Three AA cells lie side by side in a toy, 14.9 mm apart, alternately reversed. This piece joins one cell's minus end to the next one's plus. Datum: the bay's end wall.

It slides upward into a moulded ABS slot 28.35 mm wide, from 0.6 to 0.95 mm off the wall, with 14.8 mm of height. The slot has no other hold. At the minus end a coil spring, 4.8 mm outside and 3.9 mm inside, is soldered on and presses with up to 5.9 N; it has to be centred for soldering. At the other end the cell's plus pip may reach only to 1.05 mm from the wall. A cell put in the wrong way round is stopped 2.05 mm from the wall and must not touch.

Current is 0.5 A, 1.5 A at a stall. It must take solder and not rust. 200,000 a year.

With a separate spring doing the pressing, the plate itself can be stiff and plain: 0.3 mm mild steel, stamped in one progressive tool and nickel-plated against rust and for soldering. It measures 28.2 x 14.4 mm. Even 1.5 A loses less than 1 mV across it.

Two embossed points do the work. The dimple for the plus pip is 0.35 mm high, so its top lies 0.6 + 0.3 + 0.35 = 1.25 mm from the wall. The shortest pip reaches it, and a reversed cell stays 0.8 mm away. At the other end a 3 mm spigot, 3.7 mm at its foot, centres the spring.

A barb of 0.3 mm on each edge makes the plate 28.8 mm wide there, so it bites about 0.2 mm into each side of the slot. The corners are cut off to lead it in.

CAD program (FreeCAD, mm):

```python
"""Bridge contact. z = 0 is the plate's back, 0.6 mm off the bay's end wall; z points to the cells."""

import FreeCAD as App
import Part
from FreeCAD import Vector

CELL_PITCH = 14.9
CONTACT_T = 0.3
CONTACT_H = 14.4
BRIDGE_W = 28.2
BARB = 0.3
DIMPLE_D, DIMPLE_H = 2.5, 0.35  # it reaches the shortest plus pip, and stays clear of a reversed cell
SPIGOT_D, SPIGOT_H = 3, 0.35  # embossed in a contact, it centres the spring


def contact_outline(width):
    """A contact's flat: x across the bay, y up, with a barb on each edge."""
    w, h = width / 2, CONTACT_H / 2
    edge = [(w - 0.6, -h), (w, 0.6 - h), (w, -1), (w + BARB, -0.3), (w + BARB, 0.3), (w, 1), (w, h - 0.6), (w - 0.6, h)]
    return [*edge, *((-x, y) for x, y in edge[::-1])]


def contact_embosses(plus, minus):
    """x, diameter and height of the dimple for a cell's plus end, and of the spigot for the spring at a minus end."""
    return [(plus, DIMPLE_D, DIMPLE_H), (minus, SPIGOT_D, SPIGOT_H)]


def contact(width, plus, minus):
    points = [Vector(x, y, 0) for x, y in contact_outline(width)]
    outline = Part.makePolygon(points + points[:1])
    plate = Part.Face(outline).extrude(Vector(0, 0, CONTACT_T))
    for x, d, high in contact_embosses(plus, minus):
        plate = plate.fuse(Part.makeCone(d / 2 + high, d / 2, high, Vector(x, 0, CONTACT_T)))
        plate = plate.cut(Part.makeCone(d / 2 + high - CONTACT_T / 2, d / 2 - CONTACT_T / 2, high, Vector(x, 0, 0)))
    return plate.removeSplitter()


result = contact(BRIDGE_W, -CELL_PITCH / 2, CELL_PITCH / 2)
Part.show(result)
```
